Thirty neodymium magnets, each 100 x 14.7 x 4 mm with a remanence of about 1.4 T, need a carrier that also closes their field in the linear motor of a wafer stage. They stand across it at 16 mm pitch, north and south in turn, with their undersides 15 mm above the stage's mounting face; the aluminium base beneath needs at least 5.6 mm of that height for its floor, and its channel is 101.8 mm wide, 480 mm long and open at both ends. Coils with a steel core pass 0.7 mm above the magnets in clean air at 20 to 24 °C, pulling up with 190 N over 264 mm of the track and pushing along it with 75 N; 150 carriers are needed a year.

Closing the field takes iron, so this is mild steel. Half of each magnet's flux turns to either side: at most 1.4 T x 7.35 / 9 = 1.14 T in a 9 mm thickness. Where two 5 mm holes lie in one row it rises to 1.27 T, still short of saturation at about 1.6 T.

The length is thirty pitches of 16 mm. At 101.6 mm wide, the bar carries the magnets over their full length and drops into the channel with 0.2 mm of play.

It is sawn from bright flat bar and ground on both faces, because any error in thickness goes straight into the 0.7 mm gap. Magnets cover the whole top, so ten M5 threads on a 104 x 70 mm grid take screws from below. The coils always span at least two rows, so four screws share 190 N, 48 N each. Nickel plating keeps off rust.

CAD program (OpenSCAD, mm):

```openscad
// Back iron. Heights count from its underside, 6 mm above the stage's mounting face.

$fn = 96;

eps = 0.01;

base_l = 480;
iron_w = 101.6;
iron_t = 9;
iron_hole_d = 5;

function row(pitch, n) = [for (i = [0 : n - 1]) pitch * (i - (n - 1) / 2)];

iron_holes = [for (x = row(104, 5), y = row(70, 2)) [x, y]];

module drilled(places, d, depth) {
    for (p = places)
        translate([p[0], p[1], -eps])
            cylinder(d = d, h = depth + 2 * eps);
}

difference() {
    translate([-base_l / 2, -iron_w / 2, 0])
        cube([base_l, iron_w, iron_t]);
    drilled(iron_holes, iron_hole_d, iron_t);
}
```
